The crank of a machine table's handwheel needs a grip that stays still in the fingers while the wheel turns.

- It spins on a fixed M6 cap screw that stands out of the wheel's rim.
- A lock nut, 10 mm across flats, sits on the rim. From the nut's face to the underside of the screw's head is 43.4 mm.
- The head is 10 mm across and 6 mm high. It is tightened with a hexagon key from the outer end, and must not touch the palm.
- The hand pushes sideways with up to 25 N.
- Oil, coolant and chips are always about.
- One per table, 600 a year.

The screw is the axle, so the grip is a plain turned sleeve with a 6.2 mm bore. An inner shoulder 43 mm from the nut end leaves 0.4 mm of end play in the 43.4 mm space, so it spins but doesn't rattle far.

Beyond the shoulder a 10.5 mm counterbore, 12 mm deep, takes the head. The grip is 55 mm long, which leaves the head more than 5 mm below its end, out of the palm's way and open to the key.

The grip is 15 mm across for finger and thumb, and tapers over 22 mm to 11 mm at the nut. The walls are 2.4 mm at the neck and 2.25 mm round the head, plenty for 25 N. Free-cutting steel with satin chrome stands the coolant, and turning from bar needs no mould.

CAD program (build123d, mm):

```python
"""Handle."""

from math import dist
from build123d import *

HANDLE_L, HANDLE_D, HANDLE_NECK, HANDLE_CONE, HANDLE_BORE = 55, 15, 11, 22, 6.2
HANDLE_CBORE = 10.5
HANDLE_SINK = 12


def chamfered(corners):
    """Corners (r, z) or (r, z, chamfer) as plain points."""
    points = []
    for n, (r, z, *size) in enumerate(corners):
        for other in (corners[n - 1], corners[(n + 1) % len(corners)]) if size else ():
            share = size[0] / dist((r, z), other[:2])
            points.append((r + (other[0] - r) * share, z + (other[1] - z) * share))
        if not size:
            points.append((r, z))
    return points


HANDLE = [(HANDLE_BORE / 2, 0), (HANDLE_NECK / 2, 0), (HANDLE_D / 2, HANDLE_CONE), (HANDLE_D / 2, HANDLE_L, 1), (HANDLE_CBORE / 2, HANDLE_L),
          (HANDLE_CBORE / 2, HANDLE_L - HANDLE_SINK), (HANDLE_BORE / 2, HANDLE_L - HANDLE_SINK)]
corners = HANDLE

with BuildPart() as body:
    with BuildSketch(Plane.XZ):
        Polygon(*chamfered(corners), align=None)
    revolve(axis=Axis.Z)

result = body.part
```
